Please design the body of a one-hand pruner: palm handle, head and fixed lower jaw. Datum: the lever's pivot axis, X rearward, Y up, millimetres.

- Lever: turns 44° down on a bush 8 mm outside, 12 long, at (0, 0). Its fork is 13 wide and needs a stop. Load 2.9 kN.
- Return spring round the bush: 11.2 outside, 6.8 long; one leg pushes up at (12.8, 6).
- Blade: 3.18 thick at most with its coat, on a 6 mm bolt at (8.6, 25.5), 4.2 kN; opens 30°. Its tang passes (32, 36), (45, 27.3) and (55, 24.4); a cross pin there reaches 5.9 either side of the middle.
- Edge: closes on radius 41.2 about (-31.3, 46.5), onto a plastic bed let into the jaw. Wood pushes with 1.75 kN.
- Catch: 3.6 thick plus a 0.6 washer, on a 3 mm rivet at (131.5, 11.6).
- Soft pad on the back; badge 19 x 7.5.

Used wet; 100,000 a year.

One piece has to hold three pivots and the jaw in line, outdoors and in large numbers, so it is die cast in aluminium A380 and powder coated. The die parts on the middle plane, with 2° of draft on the outline.

The handle is 18 mm wide and cored hollow from below, 11.8 mm wide at its highest roof and about 13 at the cross pin, which it clears. The jaw is 12.5 mm wide to enter the fork. Its base is cut back to an eye of 8 mm radius, which leaves a shoulder as the lever's stop.

Draft would leave the blade's slot tapered. Two ribs on each wall are therefore broached parallel, 3.2 mm apart, just over the thickest blade. The bolt's nut sits in a seat 3 mm deep.

A drafted groove holds the bed, and a window in the jaw's far wall takes its catch. Six dovetails key the pad. The tail's slot is 4.2 mm wide for catch and washer. The jaw's throat is the place to watch in load tests.

The part in CadQuery (millimetres):

```python
"""Frame."""

from itertools import accumulate, pairwise
from math import radians, sqrt, tan
import cadquery as cq

HANDLE_AT = (0, 0)
BLADE_AT = (8.6, 25.5)
LATCH_AT = (131.5, 11.6)
MAIN_D = 6
BUSH_D = 8
LATCH_D = 3
HANDLE_SWING = 44
FRAME_W = 18
JAW_W = 12.5
TAIL_W = 11
DRAFT = 2
CORE_REACH = 70  # the cored rooms run out of the die at this height
FRAME_OUTLINE = [
    [(-8.4, 7.9, 0.3), (-2, 12.6, 0.8), (5, 16, 1), (14, 17.9, 1), (21.5, 17.8, 1), (26.5, 20, 1), (30.5, 21, 1),
     (35, 19.2, 1), (40, 17, 1.2), (47, 15, 1.5), (56, 14.1, 1.5), (65, 14.5, 1.5), (80.5, 17.3, 1.5),
     (93, 18.2, 1.5), (107.5, 16.8, 1.5), (121.5, 13.5, 1.5), (125.6, 11.3, 1.5)],
    [(128.5, 8.4, 1.5), (131.5, 7.3, 1.5), (135.3, 8.1, 2), (138.2, 11.1, 3), (139.2, 15, 4), (138.1, 18.3, 4.5),
     (135.3, 20.9, 5), (130, 22.9, 6), (116.7, 27.2, 8), (98, 30.9, 9), (76, 32.3, 9), (66, 31.9, 9),
     (57.3, 31.3, 9), (49.5, 33.2, 7), (43, 38, 4.5), (39.8, 42.2, 2.5), (38, 44.3, 2), (35.3, 44.7, 2),
     (29, 44.1, 3), (19.3, 42.8, 3.5), (7, 40.4, 3), (2, 39.1, 2.5), (-0.6, 37.1, 1.8), (-1.8, 33.5, 1.5),
     (-4.9, 21, 1.2)]]
JAW_OUTLINE = [
    [(-4.4, 20.5, 0.8), (-6.3, 15.8, 0.8), (-9, 13.2, 0.8), (-15, 9.8, 0.8), (-31.3, 6.3, 0.8), (-46.5, 9.4, 0.8),
     (-54.5, 14, 0.6), (-57.5, 15.8, 0.5), (-59.2, 16.1, 0.5), (-60.3, 14.8, 0.7), (-61.1, 11.8, 1), (-60, 8.5, 1.2),
     (-53.4, 2.5, 1.2), (-38, -6.1, 1.2), (-23.5, -10.3, 1.2), (-12, -11.3, 1.2), (-4, -11, 1), (2, -10.4, 1),
     (7.4, -7.4, 0.8), (10.8, 0, 0.8), (13, 9, 0.8)],
    [(19, 22, 0.8)]]
LABEL_AT, LABEL_SIZE, LABEL_TILT, LABEL_DEPTH = (24.3, 34.2), (19.5, 8, 3), 9, 0.4
PIVOT_SEAT_D, PIVOT_SEAT_DEPTH, RIVET_SEAT_D = 10.2, 0.2, 9.2
NUT_SEAT_D, NUT_SEAT_DEPTH = 12, 3
BOLT_SEAT_Z, NUT_SEAT_Z = FRAME_W / 2 - PIVOT_SEAT_DEPTH, FRAME_W / 2 - NUT_SEAT_DEPTH
LIP_X = 6.6
EYE_R = 8
FRAME_HOLES = [(HANDLE_AT, BUSH_D), (BLADE_AT, MAIN_D), (LATCH_AT, LATCH_D)]
RELIEF_X, RELIEF_Y = 9.3, 8.25
SPLINE, POLYLINE = cq.Workplane.spline, cq.Workplane.polyline
BED_GROOVE = SPLINE, [(-57.2, 11), (-45, 2.3), (-31, -3.5), (-19, -6), (-12, -6.5)], 3.4, 1, 0.8
BED_HEEL = POLYLINE, [(-15, 5), (-7, 12), (-5, 12)], 3.8, 1, 0.8
BED_GATE_X = -13  # the stub of the anvil bed's gate hangs free in a pocket of the groove's floor
GATE_POCKET = POLYLINE, [(BED_GATE_X + side * 0.9, -7.4) for side in (-1, 1)], 2.4, 1, 0.5
BLADE_SLOT = POLYLINE, [(-6.5, 12.6), (-2, 15.5), (-1, 31), (2, 31), (2.6, 13.8), (12.5, 10.2), (13.5, 31),
                        (19, 31)], 3.6, 1.5, 0.5  # rises over two guide ribs on each cheek
RIB_GAP = POLYLINE, [(-3, 16.1), (19, 8.1)], 2.6, 0.6, 0.5  # as cast
SPRING_SLOT = POLYLINE, [(-9, 4), (-4, 9), (RELIEF_X, RELIEF_Y), (RELIEF_X + 0.1, 6), (20, 6)], 7.2, 1, 0.5
TANG_ROOM = SPLINE, [(17, 38.8), (29, 40.3), (34, 38.5), (38.7, 34.2), (44.5, 29.7), (51, 27.1), (58, 25.5),
                     (80, 26.4), (107, 23.9), (121, 19.6)], 11.8, 2.5, 1.5
LATCH_SLOT = POLYLINE, [(125, 16.1), (141, 16.1)], 4.2, 1, 0.5
GUIDE_AT, GUIDE_ANGLE, GUIDE_SIZE = (8, 24), -20, (30, 22, 3.2)
GRIP_SEAM = [(34.2, 46), (36.7, 40.3), (40.3, 35.6), (45.7, 31), (51, 28.5), (57, 27.5), (67.3, 28.2), (80, 28.7),
             (92.5, 28.2), (107, 26.2), (118, 23), (125, 21), (128.4, 21.6), (130, 24)]
KEYS, KEY_LENGTH, KEY_HEIGHT, KEY_W, KEY_ANGLE = 6, 10, 1.2, 7, 60  # dovetails under the grip
CATCH_AT = (-18, -3.3)
CATCH_WINDOW = (4.6, 3, 0.6)
WAVE_SPRING = (3.2, 7, 0.6)


def slope(angle):
    return tan(radians(angle))


def crowned(outline, width):
    """A body with flat sides, lofted so that its edges are drafted from the middle plane and rounded."""
    spots = [spot for run in outline for spot in run] + outline[0][:1]
    points = [cq.Vector(x, y, 0) for x, y, _ in spots]
    steps = [b - a for a, b in pairwise(points)]
    ways = [step.normalized() for step in steps[-1:] + steps + steps[:1]]
    inward = [cq.Vector(-u.y - v.y, u.x + v.x, 0) * (1 / (1 + u.dot(v))) for u, v in pairwise(ways)]
    along = [0, *accumulate(step.Length for step in steps)]
    corners = [0, *accumulate(map(len, outline))]
    layers = []
    for t in (k / 16 for k in range(17)):
        z = width / 2 * t * (2.1 - t) / 1.1
        insets = [z * slope(DRAFT) + r * t ** max(2, sqrt(width / r)) for _, _, r in spots]
        ring = [p + n * inset + cq.Vector(0, 0, z) for p, n, inset in zip(points, inward, insets)]
        edges = [cq.Edge.makeSpline(ring[a:b + 1], parameters=along[a:b + 1]) for a, b in pairwise(corners)]
        layers.append(cq.Wire.assembleEdges(edges))
    side = cq.Solid.makeLoft(layers)
    return cq.Workplane(obj=side).mirror("XY", union=True)


def core(curve, line, width, draft, radius, way):
    """A drafted room that opens upward (way 1) or downward (way -1) from its line."""
    deepest, reach, lean = way * (min(way * y for _, y in line) - 0.5), way * CORE_REACH, slope(draft)
    (x0, y0), (x1, y1) = line[0], line[-1]
    mouth = width / 2 + abs(reach - deepest) * lean
    cheeks = (
        cq.Workplane("YZ", origin=(-3 * CORE_REACH, 0, 0))
        .polyline([(deepest, -width / 2), (reach, -mouth), (reach, mouth), (deepest, width / 2)])
        .close()
        .extrude(6 * CORE_REACH)
    )
    return (
        curve(cq.Workplane(origin=(0, 0, -FRAME_W)), line)
        .lineTo(x1 + abs(reach - y1) * lean, reach)
        .lineTo(x0 - abs(reach - y0) * lean, reach)
        .close()
        .extrude(2 * FRAME_W)
        .intersect(cheeks)
        .edges("not |Z")
        .filter(lambda e: abs(e.Center().y - reach) > 1)
        .fillet(radius)
    )


def frame_cores():
    """The rooms cored from above, and those from below. The latch's slot is wider on the wave spring's side."""
    return ([core(*room, 1) for room in (BED_GROOVE, BED_HEEL, GATE_POCKET, BLADE_SLOT, RIB_GAP)],
            [core(*SPRING_SLOT, -1), core(*TANG_ROOM, -1),
             core(*LATCH_SLOT, -1).translate((0, 0, -WAVE_SPRING[2] / 2))])


def grip_room():
    """All that lies above the grip's seam, less the dovetails that key the grip to the frame."""
    seam = cq.Edge.makeSpline([cq.Vector(x, y, 0) for x, y in GRIP_SEAM])
    corner = cq.Vector(GRIP_SEAM[-1][0], GRIP_SEAM[0][1], 0)
    rest = [cq.Edge.makeLine(seam.endPoint(), corner), cq.Edge.makeLine(corner, seam.startPoint())]
    face = cq.Face.makeFromWires(cq.Wire.assembleEdges([seam, *rest]))
    room = cq.Workplane(obj=cq.Solid.extrudeLinear(face, cq.Vector(0, -slope(DRAFT), 1) * FRAME_W))
    wide = KEY_LENGTH / 2
    narrow = wide - 2 * KEY_HEIGHT / slope(KEY_ANGLE)
    for u in ((k + 0.6) / (KEYS + 0.6) for k in range(KEYS)):
        key = (
            cq.Workplane(cq.Plane(seam.positionAt(u), seam.tangentAt(u), cq.Vector(0, 0, 1)))
            .polyline([(-narrow, -KEY_HEIGHT), (narrow, -KEY_HEIGHT), (wide, KEY_HEIGHT), (-wide, KEY_HEIGHT)])
            .close()
            .extrude(KEY_W / 2, taper=2 * DRAFT)
        )
        room = room.cut(key)
    return room.mirror("XY", union=True)


def frame_body():
    """Upper handle, head and jaw, before coring and drilling."""
    body = crowned(FRAME_OUTLINE, FRAME_W).cut(grip_room()).union(crowned(JAW_OUTLINE, JAW_W))
    length, height, radius = LABEL_SIZE
    label = (
        cq.Workplane(origin=(*LABEL_AT, FRAME_W / 2 - LABEL_DEPTH))
        .placeSketch(cq.Sketch().rect(length, height, angle=LABEL_TILT).vertices().fillet(radius))
        .extrude(2 * LABEL_DEPTH, taper=-15)
    )
    body = body.cut(label)
    # Sunk seats for the blade bolt's head and nut, and for both ends of the latch rivet
    for at, d, z, sides in ((BLADE_AT, PIVOT_SEAT_D, BOLT_SEAT_Z, [1]), (BLADE_AT, NUT_SEAT_D, NUT_SEAT_Z, [-1]),
                            (LATCH_AT, RIVET_SEAT_D, TAIL_W / 2, [1, -1])):
        for side in sides:
            body = body.cut(cq.Solid.makeCone(d / 2, d / 2 + 0.4, 4, cq.Vector(*at, side * z), cq.Vector(0, 0, side)))
    # The jaw's base is cut back to its eye, which leaves a shoulder for the handle's lip
    lip_y = sqrt(EYE_R ** 2 - LIP_X ** 2)
    shoulder = (
        cq.Workplane()
        .transformed((0, 0, -HANDLE_SWING))
        .polyline([(LIP_X, -1.5 * EYE_R), (LIP_X + EYE_R, -1.5 * EYE_R), (LIP_X + EYE_R, 1.5 * EYE_R),
                   (LIP_X, 1.5 * EYE_R), (LIP_X, lip_y)])
        .threePointArc((EYE_R, 0), (LIP_X, -lip_y))
        .close()
        .extrude(JAW_W, taper=-1)
    )
    body = body.cut(shoulder).cut(shoulder.mirror("XY"))
    length, height, radius = CATCH_WINDOW
    window = (
        cq.Workplane(origin=(CATCH_AT[0], CATCH_AT[1] - height / 2, 0))
        .placeSketch(cq.Sketch().rect(length, height).vertices().fillet(radius))
        .extrude(-JAW_W, taper=-DRAFT)
    )
    return body.cut(window)


frame = frame_body()
for rooms in frame_cores():
    for room in rooms:
        frame = frame.cut(room)
frame = frame.cut(cq.Workplane(origin=(*GUIDE_AT, 0)).transformed((0, 0, GUIDE_ANGLE)).box(*GUIDE_SIZE))
for at, d in FRAME_HOLES:
    frame = frame.cut(cq.Workplane(origin=(*at, 0)).cylinder(2 * FRAME_W, d / 2))

result = frame
```
